A guardrail on a machine's deck has a mid rail and a top rail. This upright joins them.

- Both rails are level steel tubes, 35 mm in diameter, one above the other, with centres 675 mm apart.
- Someone falling against the top rail pushes it outward with 500 N. Assume that one upright takes it all.
- EN ISO 14122 allows the top rail 30 mm of movement in all. This upper length, held at the mid rail, may add 6 mm.
- The rail is gripped by hand, indoors, near welding.
- 10 to a machine, 200 a year.

Movement sizes this tube. Its free length above the mid rail is 657 mm. At 32 mm diameter with a 6 mm wall it gives 500 × 657³/(3 × 210 000 × 43 600) = 5.2 mm. A 2.5 mm wall would give 8.9 mm, too much.

At the lower weld the stress is 500 × 657/2726 = 121 MPa, about a third of what S355 yields at.

Both ends are cut to a 35 mm saddle, so the tube sits round each rail and can be welded along the whole joint. At 32 mm it is narrower than the rails, which leaves the weld a ledge on either side. The tube is sawn, then the saddles are cut; both ends are alike and in line, so it cannot be fitted upside down.

With these two rails alone the guardrail is not safe: between them 675 − 35 = 640 mm stays open, 140 mm more than the 500 mm that EN ISO 14122 allows, and someone can fall through. So a third 35 mm rail is asked of the rails' designer, halfway between these two and welded to the inner side of the uprights, which puts its centre (35 + 32)/2 = 33.5 mm further in than theirs; it leaves 302 mm open above and below it. The upright needs no cut for it, as a push outward presses that rail against the tube. Until it is fitted, nobody may rely on the guardrail.

The model, in CadQuery:

```python
"""Upper stanchion."""

import cadquery as cq

RAILING_D = 35
STANCHION_D = 32
STANCHION_WALL = 6
RAILING_Z = (3540, 4215)
COPE = 4

UPPER_STANCHION_L = RAILING_Z[1] - RAILING_Z[0]
d = STANCHION_D
wall = STANCHION_WALL
length = UPPER_STANCHION_L
saddle = RAILING_D
ends = [0, UPPER_STANCHION_L]

pipe = (
    cq.Workplane("XY")
    .workplane(offset=COPE)
    .circle(d / 2)
    .circle(d / 2 - wall)
    .extrude(length - COPE * len(ends))
)
saddles = (
    cq.Workplane("XZ")
    .pushPoints([(0, z) for z in ends])
    .circle(saddle / 2)
    .extrude(d, both=True)
)

result = pipe.cut(saddles)
```
